- 5,000 a year of a push rod that takes the thumb's force down through a pipette's handle to the tip ejector.
- Datum: lower edge of the handle; heights upward.
- Top: fixed in a plastic button, in a socket 2.94 mm across from height 90.5 to 98.5 mm.
- Guides: two holes in the frame, 3.3 mm across, at 41.2 to 43.2 mm and 66.4 to 68.4 mm.
- Bottom: a plastic collar with a 3.1 mm socket, whose floor is at -3.6 mm. The collar must slip off by hand.
- Travel: 10 mm down. A spring lifts the rod again, and the frame's face at 41.2 mm, which looks down, must end the return.
- Push: 60 N at worst.
- Steam at 121 °C, without rust.

The sockets' floors are 102.1 mm apart, and that is the rod's length. Drawn stainless 303, 3 mm across, fits both guides with 0.15 mm a side and needs no turning over its length. Even as a free column with pinned ends it buckles only at π² × 193,000 × 3.98 / 102.1² = 730 N.

To end the return I use a standard retaining clip under the frame's face. Its groove is 2.3 mm across at the root and 0.7 mm wide for a 0.6 mm clip. It starts 44.2 mm from the lower end, which puts the clip's top at height 41.2 mm. At this weakest section, 60 N gives 14.4 MPa.

The top is pressed into the plastic socket, which is 0.06 mm smaller. The lower end stays plain, so the collar slips off. Both ends have 0.3 mm chamfers to lead into their sockets, and the rod is passivated.

The part in CadQuery (millimetres):

```python
"""Ejector rod, upright; Z = 0 is its lower end, 3.6 mm below the handle's lower edge."""

import cadquery as cq

GRIP_Z = 119.5
BAY_H = 43.3
BULKHEAD = 2.1
EJECT_CLIP = (2.3, 6, 0.6)
CLIP_GROOVE_W = 0.7
EJECT_ROD_D = 3
CAP_BOSS_H = 90.5
CAP_SOCKET = 8
COLLAR_Z = 102.4
POST_H = 24
POST_SOCKET = 10.5
EJECT_ROD_Z = COLLAR_Z + POST_H - POST_SOCKET
EJECT_ROD_L = GRIP_Z + CAP_BOSS_H + CAP_SOCKET - EJECT_ROD_Z
EJECT_CLIP_H = BAY_H - BULKHEAD - EJECT_CLIP[2]  # under the frame's lower guide


def make_pin(d, length):
    return cq.Workplane("XY").circle(d / 2).extrude(length).edges("%CIRCLE").chamfer(d / 10)


low, root = GRIP_Z + EJECT_CLIP_H - EJECT_ROD_Z, EJECT_CLIP[0] / 2
groove = (
    cq.Workplane("XY")
    .workplane(offset=low)
    .circle(EJECT_ROD_D)
    .circle(root)
    .extrude(CLIP_GROOVE_W)
)

result = make_pin(EJECT_ROD_D, EJECT_ROD_L).cut(groove)
```
